The shoulder casting of a small robot arm has a cable window on each side of its neck, and each needs a cover that comes off for service. With two an arm, that makes 50 a year.

Measured from the window's centre, the opening is 58 mm wide and 44 high. Its flat surround is 79 mm wide and ends 26 mm above and below the centre, where the casting rises with a 2 mm root radius. Four M3 threads, 6 mm deep, lie at (±33.5, ±18). The swinging upper arm passes over the neck 5 mm out from the flat, so cover and screws together must stay inside that. It carries no load beyond a knock from a hand. The room is dry and no seal is needed.

Height off the casting decides this part. A 1.5 mm sheet with M3 button heads, 1.65 mm high, stands 3.15 mm out and leaves 1.85 mm to the passing arm.

The cover is a flat rectangle, 76 x 46 mm, with 3 mm corners. It stops 3 mm short of the casting's rises and so stays off their root radii. That leaves an overlap of only 1 mm above and below the window, which closes it but would not seal it; the brief asks for no more. At the sides the overlap is 9 mm, and the screws sit there.

5052-H32 is stiff enough at this size and takes the arm's paint. The laser cuts outline and four 3.4 mm holes in one pass, without tooling, and tumbling takes the burr off.

CAD program (build123d, mm):

```python
"""Neck cover. Its origin lies on the axis that the upper arm swings about, 78 mm above the window's centre; y points up the neck."""

from functools import cache
from build123d import *

UP = (0, 0, 1)
RIGHT = (1, 0, 0)
BACK = (0, 1, 0)
CUT = Mode.SUBTRACT
SIDES = (-1, 1)


def corners(dx, dy, centre=(0, 0)):
    """The four corners of a pattern dx by dy."""
    return [(centre[0] + a * dx / 2, centre[1] + b * dy / 2) for a in SIDES for b in SIDES]


def at_z(z, spots):
    return [(a, b, z) for a, b in spots]


def seat(point, way, x_dir=None):
    """A place whose z axis points along way."""
    return Location(Plane(origin=point, z_dir=way, x_dir=x_dir or (BACK if abs(way[0]) > 0.9 else RIGHT)))


def seats(points, way, frame=Location()):
    return [frame * seat(point, way) for point in points]


CLEARANCE = {3: 3.4, 4: 4.5, 5: 5.5, 6: 6.6, 8: 9}
COVER_THICK = 1.5
NECK_WINDOW_Y = -78
NECK_COVER = (76, 46)
NECK_SCREWS = corners(67, 36, (0, -78))


def slab(size, z0, z1, at=(0, 0), r=0, mode=Mode.ADD, frame=Location()):
    """A rectangular pad or pocket along z, with corners of radius r."""
    with BuildSketch(Plane(frame * Pos(*at, z0))) as sketch:
        RectangleRounded(*size, r) if r else Rectangle(*size)
    extrude(sketch.sketch, z1 - z0, mode=mode)


def outline(points):
    """A face through points (x, y), or (x, y, r) for a rounded corner."""
    face = Face(Wire.make_polygon([p[:2] for p in points]))
    for x, y, r in (p for p in points if len(p) > 2):
        face = face.fillet_2d(r, [face.vertices().sort_by_distance((x, y, 0))[0]])
    return face if face.normal_at().Z > 0 else -face


def spun(points):
    """The solid that a section (radius, z) sweeps round z."""
    return Solid.revolve(Plane.XZ * outline(points), 360, Axis.Z)


def sink(points, way, section):
    with Locations(*seats(points, way)):
        add(spun(section), mode=CUT)


def drilled(points, way, d, deep):
    """Plain holes, or threads that go right through, entered from the side that way points to."""
    sink(points, way, [(0, 0), (d / 2, 0), (d / 2, -deep), (0, -deep)])


def flat_cover(size, screws, at=(0, 0)):
    with BuildPart() as cover:
        slab(size, 0, COVER_THICK, at, 3)
        drilled(at_z(COVER_THICK, screws), UP, CLEARANCE[3], COVER_THICK)
    return cover.part


@cache
def make_neck_cover():
    return flat_cover(NECK_COVER, NECK_SCREWS, (0, NECK_WINDOW_Y))


result = make_neck_cover()
```
